A delivery cart's card reader and its code scanner each need a bracket behind the front cover. One design must serve both, so make 600 a year.

The datum is the module's axis where it meets its mounting plane; forward is toward the user. The module weighs 70 g and has two ears with M4 clearance holes, 35 mm to each side of the axis. Its screws are driven from the front, after the bracket is in place, and nobody can reach behind. The cable leaves from the middle of the module's back.

The steel plate below has its top 70 mm under the axis. It offers two M4 threads, 25 mm to each side and 20 mm behind the mounting plane, reached from above. Users press cards and fingers on the module with up to 50 N. The space is dry indoor air.

An L of 2 mm mild steel, laser-cut, folded once and zinc plated, covers the job for both modules.

The upright is 86 mm wide, so 8 mm of sheet remains outside each ear hole's centre. It rises 16 mm above the axis. The foot turns backward, away from the module, which leaves its two 4.5 mm holes open to a screwdriver from above.

Pressing is the load that matters. At the bend, 50 N x 68 mm = 3,400 N mm on a section of 86 x 2² / 6 = 57 mm³ gives 60 N/mm², and the module gives way by less than a millimetre.

The ears' screws need threads that nobody has to hold, so two 5.4 mm holes take pressed-in M4 nuts before the bracket goes in. A 16 mm hole on the axis lets the cable straight out to the rear.

CAD program (CadQuery, mm):

```python
"""Module bracket. Drawn as its module is: Y up, Z forward, out through the front cover."""

import cadquery as cq

EYE_Z = 982
CLEAR = {3: 3.4, 4: 4.5, 5: 5.5, 6: 6.6, 8: 9}
CLINCH_HOLE = {4: 5.4, 5: 6.4, 6: 8.7}
SHEET = 2


def pair(x, y):
    return [(x, y), (-x, y)]


FRAME_TOP = 910
HEAD_Z = FRAME_TOP + SHEET
MODULE_EAR_X = 35
MODULE_FOOT = pair(25, 20)


low = HEAD_Z - EYE_Z
back = -MODULE_FOOT[0][1] - 9

bracket = (
    cq.Workplane("YZ")
    .polyline([
        (16, 0), (low, 0), (low, back),
        (low + SHEET, back), (low + SHEET, -SHEET), (16, -SHEET),
    ])
    .close()
    .extrude(MODULE_EAR_X + 8, both=True)
)
bracket = bracket.edges(cq.selectors.NearestToPointSelector((0, low + SHEET, -SHEET))).fillet(SHEET)
bracket = bracket.edges(cq.selectors.NearestToPointSelector((0, low, 0))).fillet(2 * SHEET)

bracket = (
    bracket
    .copyWorkplane(cq.Workplane("XY"))
    .pushPoints(pair(MODULE_EAR_X, 0))
    .hole(CLINCH_HOLE[4], 4)
    .copyWorkplane(cq.Workplane("XY"))
    .pushPoints([(0, 0)])
    .hole(16, 4)
    .copyWorkplane(cq.Workplane("XZ", origin=(0, low, 0)))
    .pushPoints([(u, -v) for u, v in MODULE_FOOT])
    .hole(CLEAR[4], 4)
)

result = bracket
```
